Four small light sensors surround a lamp head, and each needs a housing that lets it see the desk but not the lamp beside it.

Use the housing's lower edge as z 0, its centre as origin, and +x away from the lamp. The housing stands between two bars 28.5 mm apart. The bars' top face is at z 7.5, with holes at y ±17.2 for 2.2 x 9.5 tapping screws that come from below through 3 mm of sheet.

The sensor board is 14 x 18.5 x 1.6 mm and faces down, with its underside at z 12.4. Its own 2.2 x 9.5 tapping screws come from below at (-3.5, ±6). On its upper side a five-pin header, 2.5 x 12.7 mm, stands at x 4.5; the plug must go on from above.

If the lamp comes down on an object, 37 N may push up on the lower edge; if it rises against one, 53 N may push down on the top. Four housings a year, used indoors.

A box open at the bottom does the job: its walls hide the lamp and its mouth faces the desk. The sensor sits about 11.6 mm up inside, so it sees roughly 32 degrees to either side radially and 47 degrees across.

Inner bosses, side ears and a slotted roof in one small piece suit nylon powder printing, which needs no mould for four pieces. The nylon is dyed black, because in its natural white a 1.6 mm wall lets some of the lamp's light through. The box is 18 x 28 x 20 mm, which leaves 0.25 mm to each bar. Walls are 1.6 mm and the roof 2.4 mm.

The board screws up against two bosses that hang from the roof, and a slot of 3.1 x 13.3 mm lets the header through to its plug. The board's 9.5 mm screws are too long for this housing: they reach z 21.9, so their points stand 1.9 mm out of the roof, where they can prick a finger at the plug. The housing therefore takes 2.2 x 6.5 screws in their place, which end at z 18.9, inside the roof, and still have 4.9 mm of nylon to hold in. Two ears, 7.5 mm high, rest on the bars; the screws reach 6.5 mm into their 1.7 mm pilot holes. Each ear takes half of the 53 N over a lever of about 3 mm, or roughly 1.5 MPa in bending. The outer wall has a 3 mm hole, and the top edges are bevelled.

The model, in FreeCAD:

```python
"""Sensor pod. A hood that is open toward the desk; +x points away from the lamp. Printed in nylon and dyed black."""

import FreeCAD as App
import Part
from FreeCAD import Vector

PCB = 1.6
PILOT = {2.2: 1.7, 2.9: 2.3}  # pilot hole for each tapping screw
POD = (18, 28, 20)
POD_WALL = 1.6
POD_BEVEL = 1.5
POD_Z = -7.5
POD_EARS, POD_EAR_D, POD_EAR_H, POD_EYE = 34.4, 6, 7.5, (3, 4)
SENSOR_Z = 12.4
SENSOR_HOLES = ((-3.5, -6), (-3.5, 6))
SENSOR_HEADER_X = 4.5
HEADER = (2.5, 12.7)


def block(x, y, z):
    """A box between two values on each axis."""
    return Part.makeBox(
        abs(x[1] - x[0]), abs(y[1] - y[0]), abs(z[1] - z[0]), Vector(min(x), min(y), min(z))
    )


def both(width, centre=0):
    return centre - width / 2, centre + width / 2


def rounds(d, z, places=((0, 0),)):
    """Cylinders between two heights along z."""
    return [Part.makeCylinder(d / 2, abs(z[1] - z[0]), Vector(x, y, min(z))) for x, y in places]


depth, width, height = POD
ears = [(0, y) for y in both(POD_EARS)]

part = block(both(depth), both(width), (0, height))
part = part.makeChamfer(POD_BEVEL, [e for e in part.Edges if e.CenterOfMass.z > height - 0.01])
part = part.multiFuse(
    rounds(POD_EAR_D, (-POD_Z, POD_EAR_H - POD_Z), ears)
    + [block(both(POD_EAR_D), both(POD_EARS), (-POD_Z, POD_EAR_H - POD_Z))]
).removeSplitter()
part = part.cut(
    block(both(depth - 2 * POD_WALL), both(width - 2 * POD_WALL), (0, height - 1.5 * POD_WALL))
)
part = part.multiFuse(
    [
        block((POD_WALL - depth / 2, -0.5), both(6, y), (SENSOR_Z + PCB, height - POD_WALL))
        for _, y in SENSOR_HOLES
    ]
).removeSplitter()
part = part.cut(block(both(HEADER[0] + 0.6, SENSOR_HEADER_X), both(HEADER[1] + 0.6), (0, height)))

bores = rounds(PILOT[2.2], (SENSOR_Z + PCB, height), SENSOR_HOLES)  # for 2.2 x 6.5 screws; 9.5 would stand out of the roof
bores += rounds(PILOT[2.2], (-POD_Z, POD_EAR_H - POD_Z), ears)
bores.append(Part.makeCylinder(POD_EYE[0] / 2, depth, Vector(0, 0, POD_EYE[1]), Vector(1, 0, 0)))
for bore in bores:
    part = part.cut(bore)

result = part.removeSplitter()
Part.show(result)
```
